A floor-standing robot arm turns on this foot. Datum: floor z = 0, turning axis x = y = 0; mm.
- Floor: M20 anchors at (±310, ±232), (±232, ±310); Ø16 pins at (−271, ±271).
- Reducer flange Ø340 on z 226: 18 M16 on Ø290, first at 10°; Ø10 pin at (115, 0).
- Central tube Ø100, collar Ø108 × 6 below z 226.
- Stop lever on z 226: M16 at (368, 0) and (310.3, ±60).
- Zero pin Ø8 at (310, −22), z 226.
- Connector box on x 358, 450 wide, z 8 to 203: M6 at y 0, ±180, z 38 and 173; leads enter here.
- Hand access: plate 244 × 132 on y 356, centre z 78, M6 at ±111, ±55.
- Under z 196: M6 at (±69, −42.5), (±95, −42.5), (0, −100); grease drain M10 × 1 at (0, 100).
- Tilting moment 24.5 kN m, torque 9.7 kN m.
- 200 a year.

The tilting moment has to reach the anchors by a short, stiff path. A hollow cone does that: about 16 mm of wall, widening from Ø464 at the neck to about Ø626 at the sole. Each of the four far anchors then pulls about 24.5 / (4 × 0.63) = 10 kN, which is little for M20.

Cone, foot plate, cable duct and lever shelf are one sand casting in ductile iron; 200 a year pay for a pattern. Only four corner pads touch the floor. The sole between them stays 5 mm clear and is left as cast.

The reducer sits in a recess 12 deep that centres its flange, on a deck 30 thick. Eighteen M16 at about 100 kN each hold 18 × 100 × 0.12 × 0.145 = 31 kN m by friction, against 9.7. The inside is open below, so these bolts go in from underneath. The duct flares to meet the full width of the box. Machined faces carry 3 mm of stock.

The model, in CadQuery:

```python
"""Base."""

import math
import cadquery as cq

PITCH = {3: 0.5, 4: 0.7, 5: 0.8, 6: 1, 8: 1.25, 10: 1.5, 12: 1.75, 16: 2}
TAP_DRILL = {3: 2.5, 4: 3.3, 5: 4.2, 6: 5, 8: 6.8, 10: 8.5, 12: 10.2, 16: 14}
CLEARANCE = {3: 3.4, 4: 4.5, 5: 5.5, 6: 6.6, 8: 9, 10: 11, 12: 13.5, 16: 17.5}
HEAD = {3: (5.5, 2.5), 4: (7, 3), 5: (8.5, 4), 6: (10, 5), 8: (13, 6), 10: (16, 8), 12: (18, 10), 16: (24, 14)}  # ISO 4762: head, socket
LEAD = 1  # lead-in chamfer of bores and spigots
PLATE_T = 3  # all sheet steel
STOCK = 3  # left on a casting where it is machined
ZERO_PIN = 8  # J1, the turning axis, is zeroed with a pin through turret and base
EVEN = lambda n, first=0: [first + 360 * k / n for k in range(n)]
R1_OUTPUT, R1_BOLTS, R1_DOWEL = 340, (16, 145, EVEN(18, 10)), (115, 0)
DOWEL, DOWEL_L = 10, 24
TUBE1 = (100, 88, 190)
COLLAR_T = 6
COLLAR_STEP = 4
STOP1_WIDTH, STOP1_SWING, STOP1_LIMIT, STOP1_REACH = 44, 22, 16, 76
FOOT, FOOT_R, FOOT_PAD, FOOT_T = 355, 105, 180, 38  # half width, corner, start of the corner pads, their height
SOLE_Z, SOLE_TOP = 5, 31
ANCHOR = (310, 232)
BASE_TOP, BASE_NECK, J1_SEAT, BASE_DECK = 238, 232, 226, 196
DUCT_X = 358
BOX_W = 450
BOX_Z = (8, 203)
HATCH_Y, HATCH, HATCH_Z = 356, (244, 132), 78
DOG1_X, SHELF_Y = 368, 76  # the swinging stop's pivot, and half the width of its shelf
J1_ZERO = (310, -22)
BOX_SCREW_IN = (30, 15)  # from the outer faces to the screws in the back and in the front frame
CONDUIT_D = 32
CLIP_T = 1.5
CLIP_RISE = CONDUIT_D / 2 + CLIP_T  # from a clip's seat to the middle of its loop
HANGER_W = 208
HANGER_GAP = 120
HANGER_FOOT = 36
FOOT_SCREWS, FOOT_SCREW_IN = (-13, 13), 11  # in each foot of the hanger that holds the conduits under the deck: from its middle, and from its end


def polar(r, angle):
    return r * math.cos(math.radians(angle)), r * math.sin(math.radians(angle))


def outline(corners, workplane):
    """A closed wire through corners (u, v), or (u, v, radius) where a corner is rounded."""
    points = [cq.Vector(*c[:2]) for c in corners]
    for k, corner in enumerate(corners):
        here, radius = points[k], corner[2] if len(corner) > 2 else 0
        back = (points[k - 1] - here).normalized()
        on = (points[(k + 1) % len(points)] - here).normalized()
        half = back.getAngle(on) / 2
        run = radius / math.tan(half)
        start = here + back * run
        workplane = workplane.lineTo(start.x, start.y) if k else workplane.moveTo(start.x, start.y)
        if radius:
            middle = here + (back + on).normalized() * (radius / math.sin(half) - radius)
            workplane = workplane.threePointArc(middle, here + on * run)
    return workplane.close()


def oblong(u0, u1, v0, v1, r=0):
    return [(u0, v0, r), (u1, v0, r), (u1, v1, r), (u0, v1, r)]


def centred(at, width, height, r=0):
    return oblong(at[0] - width / 2, at[0] + width / 2, at[1] - height / 2, at[1] + height / 2, r)


def mirrored(half):
    """The whole outline from its half at positive y."""
    return [(x, -y, *r) for x, y, *r in half] + half[::-1]


def turn(corners, angle, at=(0, 0)):
    c, s = polar(1, angle)
    return [(at[0] + u * c - v * s, at[1] + u * s + v * c, *r) for u, v, *r in corners]


def prism(corners, axis, start, end, draft=0, edge=0):
    """An outline extruded from start up to end; edge rounds the far end."""
    plane, way = {"X": ("YZ", 1), "Y": ("XZ", -1), "Z": ("XY", 1)}[axis]
    workplane = cq.Workplane(plane).workplane(offset=way * start)
    body = outline(corners, workplane).extrude(way * (end - start), taper=draft)
    return body.faces(">" + axis).edges().fillet(edge) if edge else body


def lathed(profile):
    """A profile (r, z) or (r, z, radius) revolved about z."""
    return outline(profile, cq.Workplane("XZ")).revolve(360, (0, 0, 0), (0, 1, 0))


def stepped(steps, lead=LEAD):
    """A stepped bore along -z: (diameter, depth) from the mouth inward, each mouth with a lead-in."""
    profile, top = [(0, 0)], 0
    for d, depth in steps:
        profile += [(d / 2 + lead, -top), (d / 2, -top - lead), (d / 2, -depth)]
        top = depth
    return lathed(profile + [(0, -top)])


def drill(body, plane, points, d, depth, mouth=0, reach=0):
    """Drills along -z of a plane, with a wider mouth down to its reach."""
    top = [(0, 0), (mouth / 2, 0), (mouth / 2, -reach), (d / 2, -reach)] if mouth else [(0, 0), (d / 2, 0)]
    hole = lathed(top + [(d / 2, -depth), (0, -depth - 0.3 * d)]).val()
    return body.copyWorkplane(cq.Workplane(plane)).pushPoints(points).cutEach(lambda loc: hole.moved(loc), True)


def tapped(body, plane, points, m, thread, depth=None):
    return drill(body, plane, points, TAP_DRILL[m], depth or thread + 3 * PITCH[m], m, thread)


BOX_MID, BOX_H = sum(BOX_Z) / 2, BOX_Z[1] - BOX_Z[0]
BOX_SCREW_Y = (-180, 0, 180)
BOX_SCREWS = [(y, BOX_MID + side * (BOX_H / 2 - BOX_SCREW_IN[0])) for side in (1, -1) for y in BOX_SCREW_Y]
HATCH_SCREWS = [(u * (HATCH[0] - 22) / 2, HATCH_Z + v * (HATCH[1] - 22) / 2) for u in (-1, 1) for v in (-1, 1)]
HANGER_SCREW_Y = -CLIP_RISE - PLATE_T + PLATE_T + FOOT_SCREW_IN - HANGER_FOOT
HANGER_SCREWS = [(side * (HANGER_W + HANGER_GAP) / 4 + u, HANGER_SCREW_Y) for side in (-1, 1) for u in FOOT_SCREWS]
BASE_PORT, BASE_EARTH = (0, 100), (0, -100)  # J1's grease drain and the earth, on the deck's bare face
ANCHORS = [(u * a, v * b) for u in (-1, 1) for v in (-1, 1) for a, b in (ANCHOR, ANCHOR[::-1])]
# where two screws stand, so that a swinging stop's flanks meet their heads at its full swing
DOG1_LIMITS = [
    turn([(STOP1_REACH, side * (STOP1_WIDTH + HEAD[STOP1_LIMIT][0]) / 2)], 180 + side * STOP1_SWING, (DOG1_X, 0))[0]
    for side in (1, -1)
]

# casting
base = lathed([(0, SOLE_Z), (314, SOLE_Z), (313, SOLE_TOP - 2), (298, 40, 14), (296, 62, 40), (BASE_NECK + 1, 192, 70), (BASE_NECK, BASE_TOP + STOCK), (0, BASE_TOP + STOCK)])
side = [(100, 207), (312, 207, 30), (DUCT_X - 5, BOX_W / 2 + 1, 12)]  # cable duct, flared to meet the box
base = base.union(prism(mirrored(side), "Z", SOLE_Z, BOX_Z[1], 1.2, 6))
base = base.union(prism(centred((0, HATCH_Z), HATCH[0] + 8, HATCH[1] + 8, 10), "Y", 190, HATCH_Y))
base = base.union(prism(centred((0, 0), 2 * FOOT - 6, 2 * FOOT - 6, FOOT_R), "Z", SOLE_Z, SOLE_TOP, 2, 3))
for angle in EVEN(4):  # corner pads, which stand on the floor, and the setting pads between them
    pad = turn([(FOOT_PAD, FOOT_PAD), (FOOT, FOOT_PAD, 4), (FOOT, FOOT, FOOT_R), (FOOT_PAD, FOOT, 4)], angle)
    base = base.union(prism(pad, "Z", SOLE_Z, FOOT_T, 2, 2))
    base = base.union(prism(pad, "Z", 0, SOLE_Z, 2).mirror("XY").translate((0, 0, SOLE_Z)))
for angle in (180, 270):
    base = base.union(prism(turn(oblong(FOOT - 30, FOOT + 1, -75, 75, 4), angle), "Z", SOLE_Z, SOLE_TOP + 2, 2, 1.5))
base = base.union(prism(centred((0, BOX_MID), BOX_W - 2, BOX_H - 2, 5), "X", DUCT_X - 16, DUCT_X))
shelf = [(226, 30), (284, SHELF_Y, 15), (DOG1_X - 16, SHELF_Y, 15), (DOG1_X + 26, 20, 20)]  # carries the swinging stop
base = base.union(prism(mirrored(shelf), "Z", BOX_Z[1] + 3, J1_SEAT + STOCK))
foot = [(226, 28), (285, SHELF_Y - 2, 15), (DUCT_X - 12, SHELF_Y - 2, 8)]
base = base.union(prism(mirrored(foot), "Z", BOX_Z[1] - 10, BOX_Z[1] + 4))

# inside
base = base.cut(lathed([(0, -4), (281, -4), (280, 58, 30), (216, BASE_DECK - 6, 12), (190, BASE_DECK + 4), (173, BASE_DECK + 4), (167, BASE_DECK - STOCK), (0, BASE_DECK - STOCK)]))
base = base.cut(prism(oblong(-186, 186, 23, 186, 14), "X", 150, DUCT_X - 22, edge=8))
base = base.cut(prism(oblong(-172, 172, 48, 163, 14), "X", 300, DUCT_X + 1))
base = base.cut(prism(centred((0, HATCH_Z + 6), HATCH[0] - 44, HATCH[1] - 56, 14), "Y", 150, HATCH_Y + 1))

# machined faces and the stepped bore
base = base.cut(prism(oblong(BASE_NECK + 6, DOG1_X + 36, -SHELF_Y - 14, SHELF_Y + 14, 12), "Z", J1_SEAT, J1_SEAT + STOCK + 1))
base = base.cut(cq.Workplane("XY", origin=(0, 0, BASE_DECK)).circle(R1_OUTPUT / 2).extrude(-STOCK - 1))
base = base.cut(cq.Workplane("XY", origin=(0, 0, BASE_TOP)).circle(BASE_NECK + 3).extrude(STOCK + 1))
bore = stepped([
    (R1_OUTPUT, BASE_TOP - J1_SEAT),
    (TUBE1[0] + 2 * COLLAR_STEP + 1, BASE_TOP - J1_SEAT + COLLAR_T),
    (TUBE1[0], BASE_TOP - BASE_DECK + STOCK + 1),
])
base = base.cut(bore.translate((0, 0, BASE_TOP)))

# holes
feet = cq.Plane.XY((0, 0, FOOT_T))
seat = cq.Plane.XY((0, 0, J1_SEAT))
deck = cq.Plane((0, 0, BASE_DECK), (-1, 0, 0), (0, 0, -1))  # seen from below
back = cq.Plane.YZ((DUCT_X, 0, 0))
hatch = cq.Plane((0, HATCH_Y, 0), (-1, 0, 0), (0, 1, 0))

base = drill(base, feet, ANCHORS, 24, FOOT_T + 1)  # for M20 anchors
base = drill(base, feet, [(-sum(ANCHOR) / 2, v * sum(ANCHOR) / 2) for v in (-1, 1)], 16, FOOT_T + 2)
m, r, angles = R1_BOLTS
base = drill(base, deck, [polar(r, a) for a in angles], CLEARANCE[m], J1_SEAT - BASE_DECK + 1)
base = drill(base, seat, [polar(*R1_DOWEL)], DOWEL, DOWEL_L / 2 + 3)
base = tapped(base, back, BOX_SCREWS, 6, 12)
base = tapped(base, hatch, HATCH_SCREWS, 6, 12)
base = tapped(base, deck, [BASE_EARTH, *HANGER_SCREWS], 6, 12)
base = tapped(base, seat, [(DOG1_X, 0)], 16, 25, 26)
base = tapped(base, seat, DOG1_LIMITS, STOP1_LIMIT, 28.5, 32)
base = drill(base, deck, [BASE_PORT], 9, J1_SEAT - BASE_DECK + 1, 10, 12)  # grease port, M10 x 1
base = drill(base, seat, [BASE_PORT], 24, 5)
base = drill(base, seat, [J1_ZERO], ZERO_PIN, 14)

result = base
```
